- Carries a 24 V forklift's controllers and takes up their heat.
- Datum: x right of centre, z above floor, mm.
- Chassis edges, 20 wide, M8: x ±320 at z 830, 1150; x 320 at z 510.
- A drive turns behind it: below z 800, keep to x over 115.
- Hood above z 1200.
- Units, width x height at x, z: computer 210x120 at -195, 1110; safety 180x120 at 10, 1110; radio 70x110 at 145, 1110; converter 110x120 at 248, 1110; steering 170x120 at -215, 890; pump 180x130 at 210, 905; traction 180x140 at 220, 750; contactor 84x100 at 165, 610; fuses 84x70 at 270, 610 and 84x56 at 270, 1008.
- M5 screws 8 and 7 inside their corners; two, diagonal, if under 150 wide.
- Board 170x110 at -5, 880: six M3, 6 inside.
- Cable bracket: M5 at x 168, 212, z 1126.
- Grommets, 50: x -200, -100, 100, 190 at z 1010; 220, 520.
- 150 yearly.

The turning drive takes away the lower left, so the plate becomes an L: 680 wide from z 810 to 1180, with a leg from x 120 to 340 that goes down to z 480. The traction controller, contactor and main fuse hang on the leg.

Aluminium spreads the controllers' heat over the whole plate, and at 6 mm it weighs about 5 kg, so one person lifts it in with everything mounted. 6061-T6 is hard enough for M5 threads in its own thickness, seven turns each. That spares some thirty nuts on a side nobody can reach later.

It is laser-cut, then drilled and tapped. The inner corner of the L has R20, the outer ones R10. The fifth chassis screw, at the foot of the leg, keeps the heavy units there from swinging. Cables pass through 50 mm grommet holes between the rows of units, so most need not go round the edge.

The model, in OpenSCAD:

```openscad
// Electronics plate.

$fn = 96;

SIDES = [1, -1];  // right, left
PASS_8 = 9;  // ISO 273 medium

PORTAL_X = 320;
PORTAL_Y = 270;
CABLE_HOLE = 50;
PANEL_T = 6;
PANEL_HALF = 340;
PANEL_LOW = 810;
PANEL_TOP = 1180;
LEG_X = 120;
LEG_LOW = 480;
PANEL_SCREWS = [for (s = SIDES, z = [830, 1150]) [s * PORTAL_X, z], [PORTAL_X, 510]];
ARCH_X = 190;
ARCH_Z = 1090;
ARCH_SCREWS = [for (s = SIDES) [ARCH_X + s * 22, ARCH_Z + 36]];
PANEL_HOLES = [for (x = [-200, ARCH_X, -100, 100]) [x, 1010], [220, 520]];
// at, w, h
UNITS = [
    [[-195, 1110], 210, 120],  // Vehicle computer
    [[10, 1110], 180, 120],    // Safety controller
    [[145, 1110], 70, 110],    // Radio
    [[248, 1110], 110, 120],   // Converter
    [[-215, 890], 170, 120],   // Steering controller
    [[210, 905], 180, 130],    // Pump controller
    [[220, 750], 180, 140],    // Traction controller
    [[165, 610], 84, 100],     // Contactor
    [[270, 610], 84, 70],      // Main fuse
    [[270, 1008], 84, 56],     // Steering fuse
];
BOARD_AT = [-5, 880];
BOARD_W = 170;
BOARD_H = 110;
BOARD_HOLES = [for (k = [-1, 0, 1], s = SIDES) [k * (BOARD_W / 2 - 6), s * (BOARD_H / 2 - 6)]];
CORNER_R = 10;
INNER_R = 20;
eps = 0.01;

// The four points at +-u, +-v.
function corners(u, v) = [for (a = SIDES, b = SIDES) [a * u, b * v]];

// Wide units have four screws, narrow ones two on a diagonal.
function unit_screws(w, h) =
    let (points = corners(w / 2 - 8, h / 2 - 7))
    w > 150 ? points : [points[0], points[3]];

module holes(points, d) {
    for (p = points)
        translate([p[0], p[1], -eps])
            cylinder(d = d, h = PANEL_T + 2 * eps);
}

module outline() {
    offset(r = CORNER_R) offset(delta = -CORNER_R)
        offset(r = -INNER_R) offset(delta = INNER_R)
            polygon([
                [-PANEL_HALF, PANEL_LOW],
                [LEG_X, PANEL_LOW],
                [LEG_X, LEG_LOW],
                [PANEL_HALF, LEG_LOW],
                [PANEL_HALF, PANEL_TOP],
                [-PANEL_HALF, PANEL_TOP],
            ]);
}

module plate() {
    difference() {
        linear_extrude(PANEL_T) outline();
        holes(PANEL_SCREWS, PASS_8);
        holes(PANEL_HOLES, CABLE_HOLE);
        for (unit = UNITS)
            translate(unit[0]) holes(unit_screws(unit[1], unit[2]), 5);
        holes(ARCH_SCREWS, 5);
        translate(BOARD_AT) holes(BOARD_HOLES, 3);
    }
}

translate([0, PORTAL_Y, 0])
    rotate([90, 0, 0])
        plate();
```
